Roof of the battery bay inside a toy quadcopter; it also carries the flight board. 100,000 a year.

- Datum: middle of the aircraft, y to the rear, z = 0 on the bay's columns.
- Columns: (±24.4, -16.5) and (±24.4, 22), 3.5 mm across, 1.3 mm pilots.
- Bay: 39 mm wide, from y -20.2. The pack slides in from the rear, its top at z -0.2, and first passes under this part at y 28.
- Flight board: 0.8 mm thick, underside at z 4.1, on rubber grommets at (±20, ±17); each is 6 mm across and 2.8 mm high with a 3 mm bore, and needs 0.3 mm of squeeze under a 1.4 mm washer screw.
- Battery socket: loose in its seat, top at z -1.2, y -22; hold it down.
- Slide switch: loose at (26.8, 8), 4.4 mm wide, back at z -8.5, pins at x 26.8. A thumb pushes it up with 10 N.

One screwed-down plate can roof the bay, hold socket and switch, and carry the board. It is a 1.2 mm ABS injection moulding, with the board's posts in one half of the tool and the ribs in the other.

- **Board:** each post has a shoulder at z 3.1 and a 2.9 mm pin to z 5.6. That leaves 2.5 mm for a 2.8 mm grommet, which gives the squeeze.
- **Socket:** a tongue 1.2 mm deep bears on its top.
- **Switch:** a finger reaches down to its back at x 25.25, beside the pins. A rib 3 mm deep runs from column to column above it. The thumb's 10 N gives 10 x 24.5 x 14 / 38.5 = 89 N mm, and on the 1.32 x 4.2 mm of rib and plate about 23 MPa.
- **Pack:** the rear edge is chamfered underneath, 1.6 mm long and 0.6 mm deep, so the pack's nose doesn't catch.

Four windows of 14 x 18 mm save 1.2 g.

CAD program (CadQuery, mm):

```python
"""Bay cover. Roof of the battery bay; carries the flight board and traps socket and switch. Here z = 0 is 4.5 mm above the tops of the bay's columns"""

import math
import cadquery as cq

DRAFT = 0.75
CLEAR = 1.9
BOSS = 3.5
SMALL_PILOT = 1.1
SMALL_BOSS = 3.0
TRAY_TOP = -5.7
BAY_W = 39
BAY_FRONT = -20.2
BAY_TOP = -4.5
TUNNEL_Y = 28
CONTACT_W = 10
CONTACT_H = 5
CONTACT_Z = TRAY_TOP - 2.5
BAY_LEAD = (1.6, 0.6)
COLUMN_X, COLUMN_FRONT, COLUMN_REAR, COVER_T = 24.4, -16.5, 22, 1.2
COLUMNS = [(s * COLUMN_X, y) for s in (-1, 1) for y in (COLUMN_FRONT, COLUMN_REAR)]
SWITCH_AT = (26.8, 8)
SWITCH_Z = -17.5
SWITCH = (8.6, 4.4, 4.5)
BOARD = (48, 42, 0.8)
BOARD_Z = BAY_TOP + 4.1
BOARD_POSTS = [(x, y) for x in (-20, 20) for y in (-17, 17)]
GROMMET_D = 6
GROMMET_LIP = 1
GROMMET_SQUEEZE = 0.3


def tan(degrees):
    return math.tan(math.radians(degrees))


def posts(d, tip, root, draft=DRAFT):
    """Drafted rounds under the board's corners, d across at the height tip and widening toward the height root."""
    high = tip - root
    return (
        cq.Workplane(origin=(0, 0, root))
        .pushPoints(BOARD_POSTS)
        .circle(d / 2 + high * tan(draft))
        .extrude(high, taper=draft)
    )


def rib(at, x, y, tip, root, draft=DRAFT):
    """A drafted block, x by y at the height tip and widening toward the height root."""
    grow = abs(root - tip) * tan(draft)
    return (
        cq.Workplane(origin=(*at, tip))
        .rect(x, y)
        .workplane(offset=root - tip)
        .rect(x + 2 * grow, y + 2 * grow)
        .loft(ruled=True)
    )


def cover_lead():
    """The lead-in under the cover's rear edge"""
    long, deep = BAY_LEAD
    return (
        cq.Workplane("YZ")
        .polyline([(TUNNEL_Y - long, BAY_TOP), (TUNNEL_Y + 1, BAY_TOP), (TUNNEL_Y + 1, BAY_TOP + deep), (TUNNEL_Y, BAY_TOP + deep)])
        .close()
        .extrude(BAY_W, both=True)
    )


top, front = BAY_TOP + COVER_T, BAY_FRONT - 2.6
column_mid = (COLUMN_FRONT + COLUMN_REAR) / 2
side = SWITCH_AT[0] - 0.8
base = cq.Workplane(origin=(0, 0, BAY_TOP))

cover = (
    base.center(0, (front + TUNNEL_Y) / 2)
    .rect(BAY_W + 2.8, TUNNEL_Y - front)
    .extrude(COVER_T)
    .edges("|Z")
    .fillet(2)
)
arms = base.pushPoints([(0, COLUMN_FRONT), (0, COLUMN_REAR)]).slot2D(2 * COLUMN_X + 5.6, 5.6).extrude(COVER_T)
flank = base.center(side / 2, column_mid).rect(side, COLUMN_REAR - COLUMN_FRONT).extrude(COVER_T)
pads = base.pushPoints(BOARD_POSTS).circle(GROMMET_D / 2).extrude(COVER_T)
windows = base.center(0, 2).rarray(17, 21, 2, 2).rect(14, 18).extrude(COVER_T).edges("|Z").fillet(3)

cover = (
    cover.union(arms)
    .union(flank)
    .union(pads)
    .cut(base.pushPoints(COLUMNS).circle(CLEAR / 2).extrude(COVER_T))
    .cut(windows)
    .cut(cover_lead())
)

cover = (
    cover.union(posts(GROMMET_D - 1.4, BOARD_Z - GROMMET_LIP, top, 2))
    .union(posts(SMALL_BOSS - 0.1, BOARD_Z + BOARD[2] + GROMMET_LIP - GROMMET_SQUEEZE, top, 0.55))
    .cut(base.pushPoints(BOARD_POSTS).circle(SMALL_PILOT / 2).extrude(2 - BAY_TOP))
)

rib_x = SWITCH_AT[0] - 1.55
cover = (
    cover.union(rib((rib_x, SWITCH_AT[1]), COVER_T, 6, SWITCH_Z + SWITCH[2], BAY_TOP))
    # leads a thumb's push on the switch into the columns
    .union(rib((rib_x, column_mid), COVER_T + 0.12, COLUMN_REAR - COLUMN_FRONT - BOSS - 1, BAY_TOP - 3, BAY_TOP))
    .union(rib((0, BAY_FRONT - 1.7), CONTACT_W - 2, COVER_T, CONTACT_Z + CONTACT_H / 2, BAY_TOP))
)

result = cover
```
